At the front end of a press's arm, this part grips the arm and anchors two reopenable cable ties that hold a soldering iron. The arm is 20 x 20 mm slotted profile; the centre of its front end is the datum, with y to the rear and z up. A separate jaw for the iron will be glued on: its back face is at y = -8, and its strap lies along the arm's top at z = 10, with a key below it 12 mm wide and 1.4 mm high from y = -2.8 to -0.2. The ties are 7.6 mm wide, pass sideways behind the jaw with their middles at z = 4.5 and -7.5, and are pulled to about 60 N each. The head must not wobble on the arm. Production is 25 a year.

Since the strap covers the arm's top, this can be an open trough with the strap as its lid. Printed in ABS with its floor on the bed, it needs no support inside.

The trough holds 29.5 mm of the arm. It is 20.4 mm wide, with all the side play on the right. Two M5 screws on the left, 17 mm apart, draw the 4 mm wall tight to the profile, which stops the wobble.

The end wall is 8 mm thick, to meet the jaw's back. Two passages of 2 x 8 mm go through it, just wide enough that the ties can't shift. Only 1.8 mm of plastic stands in front of them, but the glued jaw backs it, so the ties squeeze that wall instead of bending it.

A notch in the end wall's top takes the key with 0.2 mm for glue on each side. It sets the jaw's place while the glue hardens.

CAD program (FreeCAD, mm):

```python
"""Head sleeve. A trough round the arm's end, which is at the origin; the cradle's strap is its lid."""

import FreeCAD as App
import Part
from FreeCAD import Vector

PROFILE = 20
HALF = PROFILE / 2
SOCKET_PLAY = 0.4  # all of it opposite the screws, so that each screw clamps through solid wall
SOCKET = PROFILE + SOCKET_PLAY
LEAD_IN = 0.6
M5_HOLE = 5.5
HEAD_W = 28
HEAD_DOWN = 15
HEAD_EDGE = 1.5
HEAD_GRIP = 29.5  # the arm's length in the sleeve
HEAD_END = 8
HEAD_SCREWS = (5, 22)
TIE_SLOT = (2, 8)  # for a reopenable cable tie 7.6 wide
TIE_WALL = 1.8
TIE_HEIGHTS = (4.5, -7.5)
KEY = (12, 2.6, 1.4)  # width, length, height
GLUE_GAP = 0.2
TOL = 0.01

sleeve = Part.makeBox(HEAD_W, HEAD_END + HEAD_GRIP, HEAD_DOWN + HALF, Vector(-HEAD_W / 2, -HEAD_END, -HEAD_DOWN))
bottom = [e for e in sleeve.Edges
          if e.CenterOfMass.z < -HEAD_DOWN + TOL and abs(e.CenterOfMass.x) > HEAD_W / 2 - TOL]
sleeve = sleeve.makeChamfer(HEAD_EDGE, bottom)

# for 20 x 20 profile
sleeve = sleeve.cut(Part.makeBox(SOCKET, HEAD_GRIP, SOCKET, Vector(-HALF, 0, HALF - SOCKET)))
mouth = [e for e in sleeve.Edges if e.CenterOfMass.y > HEAD_GRIP - TOL]
sleeve = sleeve.makeChamfer(LEAD_IN, [e for e in mouth
                                      if abs(e.CenterOfMass.x) < HALF + LEAD_IN
                                      and e.CenterOfMass.z > -HALF - LEAD_IN])

# passages for the two wide ties that hold the iron; together they span 20 of the jaw's height, and can't shift in them
cuts = [Part.makeBox(HEAD_W, TIE_SLOT[0], TIE_SLOT[1], Vector(-HEAD_W / 2, TIE_WALL - HEAD_END, z - TIE_SLOT[1] / 2))
        for z in TIE_HEIGHTS]

# notch that locates the cradle for gluing
key_w = KEY[0] + 2 * GLUE_GAP
key_l = KEY[1] + 2 * GLUE_GAP
key_h = KEY[2] + GLUE_GAP
cuts.append(Part.makeBox(key_w, key_l, key_h, Vector(-key_w / 2, -key_l, HALF - key_h)))

for y in HEAD_SCREWS:
    cuts.append(Part.makeCylinder(M5_HOLE / 2, HEAD_W, Vector(0, y, 0), Vector(-1, 0, 0)))

result = sleeve.cut(cuts)
Part.show(result)
```
